- Closes the rear of a twelve-spindle head, and is the side on which the head couples to its lift.
- Datum: middle of the spindle row, z from the lowest plate's underside.
- Three plates end at y = 69.5: z from 0 to 6 and 25 to 31, both 28 mm wide, and 42 to 54, 40 mm wide. The top one lifts out upward with the motors.
- Coupling collar: spigot of 20 mm, at x = 27, z = 28, with a 2.5 mm keyway above.
- Clocking dowel: 6 mm, at x = 20, z = 78.
- DE-9 plug: centre at x = 10, z = 64, flange seated at y = 76.
- A circuit board's carrier lies against this piece at x = 40.
- A 1.5 mm pin is driven in along y at x = 0, z = 33.
- Load: 116 N upward from the plates to the collar.
- Cover inside at y = 78.
- 150 a year.

Plates, collar, dowel and plug all take their place from this piece, so it is milled from one block of 6061-T6 in three set-ups: one for each face, and one for the threads in its side edge. It is 54 x 97 mm and 6.5 thick, from the plates' ends to the plug's seat.

Two lands, 1.5 deep, stand between the plates and set their heights. The upper one starts 0.05 above the middle plate, so that plate slips in between them. Each plate has an M3 screw and a 3 mm dowel, 16 apart. The top plate's dowel is pressed in here, so that plate slides up off it.

The collar is bonded in a 20 mm bore, and a dowel in its keyway keeps it upright. The clocking hole is 6.1 mm, 50 mm from the collar's axis, so its play of 0.1 turns the head by about 0.1°. A 2.6 mm hole lets the cross pin through, and M3 threads in the side edge take the carrier.

CAD program (CadQuery, mm):

```python
"""Rear end plate. Here the lowest plate's underside lies at z = -1, so every z is 1 less than in the brief."""

import cadquery as cq

PITCH = {2: 0.4, 2.5: 0.45, 3: 0.5, 4: 0.7, 5: 0.8, 6: 1, 8: 1.25}
TAP_DRILL = {2: 1.6, 2.5: 2.05, 3: 2.5, 4: 3.3, 5: 4.2, 6: 5, 8: 6.8}
CLEARANCE = {2: 2.4, 2.5: 2.9, 3: 3.4, 4: 4.5, 5: 5.5, 6: 6.6, 8: 9}
LEAD_IN = 0.4  # chamfer at the mouth of a seat and on the end of a shaft
TIGHT = 0.01  # interference of the seat of a bearing or dowel
DOWEL_LEAD_IN = 0.3  # chamfer at the mouth of a dowel's hole


def about(middle, span):
    return middle - span / 2, middle + span / 2


ROW_X = 21
SHAFT_X = 48
SHAFT_Z = 338
CLOCK_DOWEL_D, CLOCK_DOWEL_X, CLOCK_DOWEL_Z = 6, 41, 388
SOCKET_X = 31
SOCKET_Z = 374
PLUG_PITCH = 25
DSUB_CUT = (11.5, 20)
HEAD_Z = 311
SEAT_X, SEAT_Z = SHAFT_X - ROW_X, SHAFT_Z - HEAD_Z  # the head shaft's bore, and the covers' seam
LOWER_Z, UPPER_Z, MOTOR_PLATE_Z, PLATE_L, PLATE_X = (-1, 5), (24, 30), (41, 53), 139, 14
END_T = 6.5
LAND = 1.5
END_X = 40
END_TOP = 96
END_Y = PLATE_L / 2 + END_T
PLATE_ZS = [z[0] + 3 for z in (LOWER_Z, UPPER_Z, MOTOR_PLATE_Z)]
REAR_END_SCREW_D, REAR_END_SCREW_X = 3, -8
REAR_END_DOWEL_D, REAR_END_DOWEL_X = 3, 8  # with two screws out, the motor plate lifts off the top one
YOKE_PIN_D = 1.5
YOKE_PIN_Z = UPPER_Z[1] + 2
COLLAR_SPIGOT = 20
COLLAR_KEY_R = 12.3
COLLAR_KEY_D = 2.5  # in a keyway, it keeps the collar's pin hole upright
PLUG_X, PLUG_Z = SOCKET_X - ROW_X, SOCKET_Z - HEAD_Z
PLUG_SCREW_D = 2.5
CARRIER_T = 3
CARRIER_SCREW_D, CARRIER_SCREW_L, CARRIER_SCREW_ZS = 3, 8, (48, 86)

MIDDLE_Y = END_Y - END_T / 2
INNER = cq.Workplane("XZ", origin=(0, END_Y - END_T, 0))  # points are (x, z); holes run toward +y
OUTER = cq.Workplane("ZX", origin=(0, END_Y, 0))  # points are (z, x); holes run toward -y
SIDE = cq.Workplane("YZ", origin=(END_X, 0, 0))  # points are (y, z); holes run toward -x

plate = (
    cq.Workplane("XZ", origin=(0, END_Y, 0))
    .polyline([
        (-PLATE_X, LOWER_Z[0]),
        (PLATE_X + 2, LOWER_Z[0]),
        (PLATE_X + 2, 6),
        (END_X, 6),
        (END_X, END_TOP),
        (-PLATE_X, END_TOP),
    ])
    .close()
    .extrude(END_T)
)
plate = plate.edges(cq.selectors.NearestToPointSelector((PLATE_X + 2, MIDDLE_Y, 6))).fillet(4)
plate = plate.edges("|Y and <Z").fillet(2)
plate = plate.edges("|Y and <X and >Z").fillet(3)

# Its two lands set the heights of the three plates.
for low, high in ((LOWER_Z[1], UPPER_Z[0]), (UPPER_Z[1] + 0.05, MOTOR_PLATE_Z[0])):
    land = (
        cq.Workplane("XY")
        .box(2 * PLATE_X, LAND, high - low, centered=(True, False, False))
        .translate((0, PLATE_L / 2 - LAND, low))
    )
    plate = plate.union(land)

plate = (
    plate.copyWorkplane(OUTER)
    .pushPoints([(YOKE_PIN_Z, 0)])
    .hole(YOKE_PIN_D + 1.1)  # the yoke's pin is driven in through here
    .pushPoints([(z, REAR_END_SCREW_X) for z in PLATE_ZS])
    .hole(CLEARANCE[REAR_END_SCREW_D])
)

# The dowels' holes: the lower two locate the plate, the top one holds its dowel
guide_d = REAR_END_DOWEL_D - TIGHT
plate = (
    plate.copyWorkplane(INNER)
    .pushPoints([(REAR_END_DOWEL_X, z) for z in PLATE_ZS[:2]])
    .cskHole(REAR_END_DOWEL_D, REAR_END_DOWEL_D + 2 * DOWEL_LEAD_IN, 90)
    .pushPoints([(REAR_END_DOWEL_X, PLATE_ZS[2])])
    .cskHole(guide_d, guide_d + 2 * DOWEL_LEAD_IN, 90)
)

# Blind tapped holes, drilled two pitches past the thread
pitch = PITCH[CARRIER_SCREW_D]
thread = CARRIER_SCREW_L - CARRIER_T + 2 * pitch
plate = (
    plate.copyWorkplane(SIDE)
    .pushPoints([(MIDDLE_Y, z) for z in CARRIER_SCREW_ZS])
    .cboreHole(TAP_DRILL[CARRIER_SCREW_D], CARRIER_SCREW_D, thread, thread + 2 * pitch)
)

plug_opening = (
    cq.Workplane("XY")
    .box(DSUB_CUT[0], END_T, DSUB_CUT[1])
    .edges("|Y")
    .fillet(3)
    .translate((PLUG_X, MIDDLE_Y, PLUG_Z))
)
plate = plate.cut(plug_opening)

clock_d = CLOCK_DOWEL_D + 0.1
key_d = COLLAR_KEY_D - TIGHT
plate = (
    plate.copyWorkplane(OUTER)
    .pushPoints([(SEAT_Z, SEAT_X)])
    .cskHole(COLLAR_SPIGOT, COLLAR_SPIGOT + 2 * LEAD_IN, 90)
    .pushPoints([(CLOCK_DOWEL_Z - HEAD_Z, CLOCK_DOWEL_X - ROW_X)])
    .cskHole(clock_d, clock_d + 2 * LEAD_IN, 90)
    .pushPoints([(z, PLUG_X) for z in about(PLUG_Z, PLUG_PITCH)])
    .hole(PLUG_SCREW_D)
    .pushPoints([(SEAT_Z + COLLAR_KEY_R, SEAT_X)])
    .cskHole(key_d, key_d + 2 * DOWEL_LEAD_IN, 90)
)

result = plate
```
